A furnace's gas cabinet needs a lid that closes its top and carries the site's connections. The cabinet measures 1,175 x 600 mm over its side sheets, whose top edges are to be covered; welded rails, level with those edges, run under all four sides. From the front left corner (x right, y back), an extraction collar of 127 mm tube with a 2 mm wall is welded on top at 404, 115. Three gas fittings stand at x 55, 90 and 125, y 85, and two water valves of about 0.4 kg hang at x 1,086 and 1,128, y 250; all five have 14.3 mm threads and are clamped by nuts 19 mm across flats. Clean room, 150 a year.

The rails already support every edge, so the roof needs no folds. It is one flat sheet of 1.5 mm DC01 steel, 1,175 x 600 mm, which covers the side sheets' edges and is stitch welded to the rails.

The hole under the collar is 123 mm, the collar's own bore. The tube's whole 2 mm end therefore lands on the sheet for welding, and no lip stands in the air stream. The five fittings get 15 mm holes: 0.7 mm of play over the thread, and still 2 mm of metal under the nut's flats all round.

Laser cutting makes outline and holes in one set-up. The sheet is powder coated together with the welded cabinet, so the welds are covered too.

The part in build123d (millimetres):

```python
"""Gas roof."""

from typing import NamedTuple
from build123d import *

CUT = Mode.SUBTRACT


class Room(NamedTuple):
    """The box that a piece or a feature fills. A piece's origin is the low corner of its room."""
    x0: float
    x1: float
    y0: float
    y1: float
    z0: float
    z1: float

    @property
    def at(self):
        return Pos(self.x0, self.y0, self.z0)

    @property
    def size(self):
        return (self.x1 - self.x0, self.y1 - self.y0, self.z1 - self.z0)

    @property
    def mid(self):
        return Vector(self.x0 + self.x1, self.y0 + self.y1, self.z0 + self.z1) / 2

    def grown(self, x=0, y=0, z=0):
        return Room(self.x0 - x, self.x1 + x, self.y0 - y, self.y1 + y, self.z0 - z, self.z1 + z)

    def but(self, **faces):
        return self._replace(**faces)


def pair(middle, apart):
    return (middle - apart / 2, middle + apart / 2)


def row(first, pitch, count):
    return [first + k * pitch for k in range(count)]


SKIN = 1.52
WIDTH = 1500
DEPTH = 600  # of the gas cabinet
TOP_Z = 2475
X0, X1 = pair(0, WIDTH)
GAS_X1 = 425
GAS_ROOF = Room(X0, GAS_X1, 0, DEPTH, TOP_Z - SKIN, TOP_Z)
COLLAR = Pos(-346, 115, TOP_Z)
COLLAR_D = 127
COLLAR_WALL = 2
GAS_INLETS = [Pos(x, 85, TOP_Z) for x in row(-695, 35, 3)]
METER_X = (378, 336)
METER_Y = 250
WATER_INLETS = [Pos(x, METER_Y, TOP_Z) for x in METER_X]
BULKHEAD_HOLE = 15


def datum(room):
    """Features are placed by the layout's sizes, while the piece keeps its origin at its own corner."""
    return Locations(room.at.inverse())


def section_plane(axis, at):
    """The sketch plane across an axis; its own axes are the next two (x: y, z; y: z, x; z: x, y)."""
    return {"x": Plane.YZ, "y": Plane.ZX, "z": Plane.XY}[axis].offset(at)


def block(room, mode=Mode.ADD, r=0, axis="z"):
    """A block or a pocket, with the edges along the axis rounded by r."""
    k = "xyz".index(axis)
    u, v, mid = (k + 1) % 3, (k + 2) % 3, tuple(room.mid)
    with BuildPart(mode=Mode.PRIVATE) as feature:
        with BuildSketch(section_plane(axis, room[2 * k])), Locations((mid[u], mid[v])):
            RectangleRounded(room.size[u], room.size[v], r) if r else Rectangle(room.size[u], room.size[v])
        extrude(amount=room.size[k])
    add(feature.part, mode=mode)


def barrel(d, z0, z1, *places, mode=Mode.ADD):
    """A cylinder along the z axis of each place."""
    with Locations(*[place * Pos(Z=(z0 + z1) / 2) for place in places or [Pos()]]):
        Cylinder(d / 2, abs(z1 - z0), mode=mode)


def bore(d, z0, z1, *places):
    barrel(d, z0, z1, *places, mode=CUT)


with BuildPart() as roof, datum(GAS_ROOF):
    block(GAS_ROOF)
    bore(COLLAR_D - 2 * COLLAR_WALL, -SKIN, 0, COLLAR)
    bore(BULKHEAD_HOLE, -SKIN, 0, *GAS_INLETS, *WATER_INLETS)

result = roof.part
```
